Body of a pneumatic quarter-turn valve actuator; two pistons turn an upright shaft. Datum: shaft axis at the valve flange; y along the bore, z up, mm.
- Pistons: 42 bore, axis z 35; seals run 22 to 42 from the shaft, rims reach 49.4.
- Valve: four M5, 42 circle, at 45°.
- Shaft enters from below. Seats: 22 at the foot; 17 at z 55.4-64.6; 13 above; 18 thrust washer at z 68.7.
- Stop cam: sweeps 30 diameter, z 48-54.
- Stop screws: two M6 from -x, y ±8, z 51; 2.8 kN.
- Top, z 70: four M5, 80 (y) x 30.
- End caps: four M5, 34 x 58 (z); air enters 18 beside, 19 above the bore axis.
- Air plate at x 23, hollowed to 50 diameter: air at z 48-54, y -12 (between pistons) and +12 (both ends); M5 at y ±24, z 60.5.
- 8 bar, hosed down. 10,000 a year.

Bore, outer shape and air channel all run straight through, so I extrude the section in 6063-T6, saw it, machine it and anodise it against the damp.

The air plate's face sets a half width of 23 mm, which leaves only 2 mm beside the bore. A 49 mm round bulge makes it 3.5 mm, and 8 bar then gives 0.8 x 21 / 3.5 = 4.8 MPa. The 3.2 mm channel lies in the corner, where the caps take their air.

The length is 105 mm. That covers the pistons' travel and keeps 1 mm between the upper cap bolts' holes and the top M5 holes.

The cam turns in a 31 mm pocket in the bore's roof. Every opening into the bore's wall lies within 16 mm of the shaft's axis, measured along the bore, so no piston seal crosses an edge. The pocket's roof and the thrust washer's recess are both cut to heights from the base, which fixes the shaft's end play. Each stop screw gets a spot face, a seal recess and about 6 mm of thread.

The model, in FreeCAD:

```python
"""Housing."""

import math
import FreeCAD as App
import Part
from FreeCAD import Vector

M5 = (5, 0.8, 4.2)
M6 = (6, 1, 5)
SINK = 0.2  # countersink beyond a thread's major diameter
EDGE = 0.3  # broken edges
LEAD, LEAD_ANGLE = 1, 30  # lead-in wherever a seal enters a bore
BODY_W, BODY_H, BODY_R = 46, 70, 2
BODY_L = 105  # leaves a wall between the upper cap bolts' holes and the accessory holes
AXIS_Z = BODY_H / 2
BULGE_D, END_EDGE = 49, 0.2
BORE, BORE_LEAD = 42, 1.25  # no hole breaks into the bore where a piston seal runs or passes
BOLT_X, BOLT_Z = 34, 58  # cap bolt pattern
BOLT_THREAD, BOLT_DRILL = 7.8, 9
TOP_X, TOP_Y = 30, 80  # accessory holes, VDI/VDE 3845
FLANGE_PCD = 42  # valve flange, ISO 5211 F04
FIX_THREAD, FIX_DRILL = 8, 9.5  # depth of the M5 holes in the standard faces
LOWER_SEAT, UPPER_SEAT = 22, 13  # the shaft's seals run in them
BUSH_SEAT, BUSH_SEAT_TOP = 17, 64.6  # for the upper bearing
POCKET_D, POCKET_H = 31, 8  # room for the cam in the roof of the bore
RECESS_D, RECESS_RIM = 18.6, 19.4  # for the outer thrust washer, with its chamfer
RECESS_DEPTH = 1.3
PORT_PITCH = 24
AIR_D = 3
MIDDLE_Z, MIDDLE_DEPTH = 49, 11  # hole from port 2 into the middle chamber
CHANNEL_D, CHANNEL_X, CHANNEL_Z = 3.2, 18.25, 54  # from port 4 along the wall to both caps
FEED_Z = 53  # hole from port 4 into the channel
PLATE_SCREW_Y = 48
PLATE_SCREW_Z = 60.5
PLATE_THREAD, PLATE_DRILL = 9.5, 11
STOP_Z, STOP_PITCH = 51, 16
STOP_THREAD = 14
SPOT_D, SPOT_DEPTH = 12.5, 1
STOP_SEAL_D = 8.4
STOP_SEAL_DEPTH = 1.3
CAM_T = 6
CAM_Z = STOP_Z - CAM_T / 2
BRIM_T = 1
END_PLAY = 0.4  # pocket and recess are both cut from the faced base; the air holds the shaft down on its circlip
POCKET_Z = CAM_Z + CAM_T + END_PLAY + BRIM_T


def slope(degrees):
    return math.tan(math.radians(degrees))


def countersunk_hole(d, sink_d, depth, at, into):
    """A hole and the full 90 degree cone of its countersink."""
    return [
        Part.makeCylinder(d / 2, depth, at, into),
        Part.makeCone(sink_d / 2, 0, sink_d / 2, at, into),
    ]


def tapped_hole(thread, depth, drilled, at, into):
    """A countersunk, tapped hole."""
    return countersunk_hole(thread[0], thread[0] + 2 * SINK, depth, at, into) + [
        Part.makeCylinder(thread[2] / 2, drilled, at, into)
    ]


# The extruded section, with its end edges broken
housing = Part.makeBox(BODY_W, BODY_L, BODY_H, Vector(-BODY_W / 2, -BODY_L / 2, 0))
housing = housing.makeFillet(BODY_R, [e for e in housing.Edges if abs(e.CenterOfMass.y) < 1])
housing = housing.makeChamfer(END_EDGE, [e for e in housing.Edges if abs(e.CenterOfMass.y) > 1])
bulge = Part.Face(Part.makePolygon([
    Vector(0, -BODY_L / 2, AXIS_Z),
    Vector(0, BODY_L / 2, AXIS_Z),
    Vector(0, BODY_L / 2, AXIS_Z + BULGE_D / 2 - END_EDGE),
    Vector(0, BODY_L / 2 - END_EDGE, AXIS_Z + BULGE_D / 2),
    Vector(0, -BODY_L / 2 + END_EDGE, AXIS_Z + BULGE_D / 2),
    Vector(0, -BODY_L / 2, AXIS_Z + BULGE_D / 2 - END_EDGE),
    Vector(0, -BODY_L / 2, AXIS_Z),
])).revolve(Vector(0, 0, AXIS_Z), Vector(0, 1, 0), 360)
housing = housing.fuse(bulge).removeSplitter()
housing = housing.cut([
    Part.makeCylinder(BORE / 2, BODY_L, Vector(0, -BODY_L / 2, AXIS_Z), Vector(0, 1, 0)),
    Part.makeCylinder(CHANNEL_D / 2, BODY_L, Vector(CHANNEL_X, -BODY_L / 2, CHANNEL_Z), Vector(0, 1, 0)),
])

# Ends
cuts = []
for side in (-1, 1):
    y = side * BODY_L / 2
    into = Vector(0, -side, 0)
    cuts.append(Part.makeCone(BORE / 2 + BORE_LEAD * slope(LEAD_ANGLE), BORE / 2, BORE_LEAD,
                              Vector(0, y, AXIS_Z), into))
    for x in (-BOLT_X / 2, BOLT_X / 2):
        for z in (AXIS_Z - BOLT_Z / 2, AXIS_Z + BOLT_Z / 2):
            cuts += tapped_hole(M5, BOLT_THREAD, BOLT_DRILL, Vector(x, y, z), into)
housing = housing.cut(cuts)

# Shaft seats, cam pocket and thrust washer recess, as radius and height
lead = LEAD * slope(LEAD_ANGLE)
profile = [
    (0, 0),
    (LOWER_SEAT / 2 + lead, 0),
    (LOWER_SEAT / 2, LEAD),
    (LOWER_SEAT / 2, POCKET_Z - POCKET_H),
    (POCKET_D / 2, POCKET_Z - POCKET_H),
    (POCKET_D / 2, POCKET_Z),
    (BUSH_SEAT / 2 + EDGE, POCKET_Z),
    (BUSH_SEAT / 2, POCKET_Z + EDGE / slope(LEAD_ANGLE)),
    (BUSH_SEAT / 2, BUSH_SEAT_TOP),
    (UPPER_SEAT / 2 + lead, BUSH_SEAT_TOP),
    (UPPER_SEAT / 2, BUSH_SEAT_TOP + LEAD),
    (UPPER_SEAT / 2, BODY_H - RECESS_DEPTH),
    (RECESS_D / 2, BODY_H - RECESS_DEPTH),
    (RECESS_D / 2, BODY_H - (RECESS_RIM - RECESS_D) / 2),
    (RECESS_RIM / 2, BODY_H),
    (0, BODY_H),
    (0, 0),
]
shaft_hole = Part.Face(Part.makePolygon([Vector(0, r, z) for r, z in profile]))
housing = housing.cut(shaft_hole.revolve(Vector(0, 0, 0), Vector(0, 0, 1), 360))

# Valve flange
cuts = []
for angle in (45, 135, 225, 315):
    at = Vector(FLANGE_PCD / 2 * math.cos(math.radians(angle)),
                FLANGE_PCD / 2 * math.sin(math.radians(angle)), 0)
    cuts += tapped_hole(M5, FIX_THREAD, FIX_DRILL, at, Vector(0, 0, 1))

# Top face
for x in (-TOP_X / 2, TOP_X / 2):
    for y in (-TOP_Y / 2, TOP_Y / 2):
        cuts += tapped_hole(M5, FIX_THREAD, FIX_DRILL, Vector(x, y, BODY_H), Vector(0, 0, -1))
housing = housing.cut(cuts)

# Stop screws, each with a spot face and a seal recess
cuts = []
into = Vector(1, 0, 0)
for y in (-STOP_PITCH / 2, STOP_PITCH / 2):
    at = Vector(-BODY_W / 2, y, STOP_Z)
    cuts.append(Part.makeCylinder(SPOT_D / 2, SPOT_DEPTH, at, into))
    cuts.append(Part.makeCylinder(M6[0] / 2, STOP_THREAD, at, into))
    cuts += countersunk_hole(STOP_SEAL_D, STOP_SEAL_D + 2 * EDGE, STOP_SEAL_DEPTH,
                             at + Vector(SPOT_DEPTH, 0, 0), into)
housing = housing.cut(cuts)

# Under the air plate
into = Vector(-1, 0, 0)
cuts = [
    Part.makeCylinder(AIR_D / 2, MIDDLE_DEPTH, Vector(BODY_W / 2, -PORT_PITCH / 2, MIDDLE_Z), into),
    Part.makeCylinder(AIR_D / 2, BODY_W / 2 - CHANNEL_X, Vector(BODY_W / 2, PORT_PITCH / 2, FEED_Z), into),
]
for y in (-PLATE_SCREW_Y / 2, PLATE_SCREW_Y / 2):
    cuts += tapped_hole(M5, PLATE_THREAD, PLATE_DRILL, Vector(BODY_W / 2, y, PLATE_SCREW_Z), into)
housing = housing.cut(cuts)

result = housing.removeSplitter()
Part.show(result)
```
